Design the tip that picks up an M3 pan-head screw by vacuum and holds it under a screwdriver bit. The head is 5.6 mm across and 2.4 mm high, and is offered within 0.2 mm of the axis.

Heights from the inner shoulder of the cap nut that retains the tip, upward, in mm. The nut's hole is 8.1 in diameter and runs from −6 to 0. Above the shoulder is a 10 mm bore with a stop at 14; the tip must slide up 6 before it gets there. A spring, 8 outside and 6.6 inside, presses it down from a seat at 24 and should be 16 long at rest. The bit is 3 mm thick with its end near −31; the fitter sets the exact depth.

The tip meets the work with up to 13 N, or 340 N if the head runs on, and enters recesses 10 wide and 15 deep. Air leaves upward, round the bit, to a hose of 2.5 bore. Steel screws rub in it all day. 300 a year.

The recess limits the outside, the screw's head the inside. A 7.95 mm tube runs in the nut's hole with 0.15 mm of play, and it stands out 28 mm, or 22 when pushed back, so a 15 mm recess is no trouble.

A 6.8 mm mouth narrows to a pocket 5.8 mm wide and 2.5 mm deep. It gives the head 0.6 mm each side, three times the placing error. The head stops at the edge where the bore drops to 4.6 mm, close to the bit's tip, whose depth is set at assembly.

Even that narrowest place is open enough: round the 3 mm bit it leaves 9.5 mm², while the hose has 4.9. Above it the bore widens to 5.8 mm, with a wall of 1.1 mm.

The collar is 9.95 mm across and 8 mm high, which sets both the 6 mm of travel and the spring's 16 mm.

Stainless steel 303 turns well and won't rust where screws and work rub it bare. It is turned, drilled from the top for the air way, and passivated.

The model, in OpenSCAD:

```openscad
// Nozzle. z = 0 is its lower end, and the cap nut's inner shoulder lies at z = 34 when the nozzle is at rest.
// CAP_NUT_Z, NOZZLE_Z and NOZZLE_TOP are heights above the bench that the machine stands on.

$fn = 96;

CAP_NUT_Z = 368;
CAP_NUT_CONE = 6;
NOZZLE_Z = 340;
NOZZLE_D = 8;
NOZZLE_COLLAR = [10, 8];
NOZZLE_BORE = 4.6;
NOZZLE_POCKET = [5.8, 2.5];
NOZZLE_MOUTH = [6.8, 0.7];  // a cone that leads the head into the pocket
NOZZLE_WAY = [5.8, 37];  // the air way round the bit
NOZZLE_TOP = CAP_NUT_Z + CAP_NUT_CONE + NOZZLE_COLLAR[1];

// Revolves the half section through points [diameter, z] about z.
module turned(points) {
    rotate_extrude()
        polygon([for (p = points) [p[0] / 2, p[1]]]);
}

// A turned piece between two profiles [diameter, z] that run upward.
module sleeve_of(outside, inside) {
    turned(concat(outside, [for (i = [len(inside) - 1 : -1 : 0]) inside[i]]));
}

module nozzle() {
    top = NOZZLE_TOP - NOZZLE_Z;
    collar = NOZZLE_COLLAR[0];
    length = NOZZLE_COLLAR[1];
    way = NOZZLE_WAY[0];
    deep = NOZZLE_WAY[1];
    point = (way - NOZZLE_BORE) / 2 * tan(20);

    sleeve_of(
        [
            [NOZZLE_D - 0.4, 0],
            [NOZZLE_D - 0.05, 0.2],
            [NOZZLE_D - 0.05, top - length],
            [collar - 0.05, top - length],
            [collar - 0.05, top]
        ],
        [
            [NOZZLE_MOUTH[0], 0],
            [NOZZLE_POCKET[0], NOZZLE_MOUTH[1]],
            NOZZLE_POCKET,
            [NOZZLE_BORE, NOZZLE_POCKET[1] + 0.3],
            [NOZZLE_BORE, top - deep - point],
            [way, top - deep],
            [way, top]
        ]
    );
}

nozzle();
```
